Part of a robot's wheel unit: it holds a spring-applied brake to the block that clamps the axle. Datum: axle centre.

- The brake is 94 mm across and lies flat on one side. Three M4 x 20 screws on an 84 mm circle come through it and reach 4 mm past its foot.
- The clamp block lies flat on the other side. It is aluminium and spans 38 mm to each side, from 0.5 to 25.5 mm below centre. Vertical M8 screws pass through it 19 mm to each side.
- Nothing may stand above the face under the brake.
- The brake slides off along the axle, and the motor cable's plug, 34.4 mm across, must pass through.
- Brake torque 12 N m, both ways.
- Damp, near the floor.
- 1000 a year.

A flat disc does the whole job, laser cut from 4 mm steel S235. The brake's screws reach exactly 4 mm past its foot, so tapped holes use their full length and the ends stay flush with the back. Steel suits threads this short: each M4 has under six turns and takes 12 / (3 × 0.042) = 95 N from the torque.

The disc is 98 across, 2 more than the brake all round. Its 36 bore lets the cable's plug through, but only with the block off the plate: screwed on, the block covers most of the bore's lower half, and a plug 34.4 across cannot pass. So slide brake, plate and block off the axle together, undo the brake's three screws, then the two that hold the block, and the brake comes off with the cable whole.

Two countersunk M4 screws hold it to the block, 30 to each side and 12 below centre. There they miss the block's M8 screws and lie flush under the brake. Across their 60 mm spacing the torque puts 200 N on each. Zinc plating protects the plate from damp.

The model, in CadQuery:

```python
"""Brake plate."""

import math
import cadquery as cq

SIDES = (1, -1)
BRAKE_D = 94
BRAKE_PCD = 84
BRAKE_HOLES = [(BRAKE_PCD / 2 * math.sin(a), -BRAKE_PCD / 2 * math.cos(a)) for a in (k * math.tau / 3 for k in range(3))]
BRAKE_PLATE_T, BRAKE_PLATE_BORE, BRAKE_PLATE_SCREWS = 4, 36, [(s * 30, -12) for s in SIDES]  # the bore passes the motor's plug
CLEAR = {3: 3.4, 4: 4.5, 5: 5.5, 6: 6.6, 8: 9}
COUNTERSINK = 9.2

result = (
    cq.Workplane("XY")
    .circle(BRAKE_D / 2 + 2)
    .circle(BRAKE_PLATE_BORE / 2)
    .pushPoints(BRAKE_HOLES)
    .circle(4 / 2)
    .extrude(BRAKE_PLATE_T)
    .faces(">Z")
    .workplane(origin=(0, 0, BRAKE_PLATE_T))
    .pushPoints(BRAKE_PLATE_SCREWS)
    .cskHole(CLEAR[4], COUNTERSINK, 90)
)
```
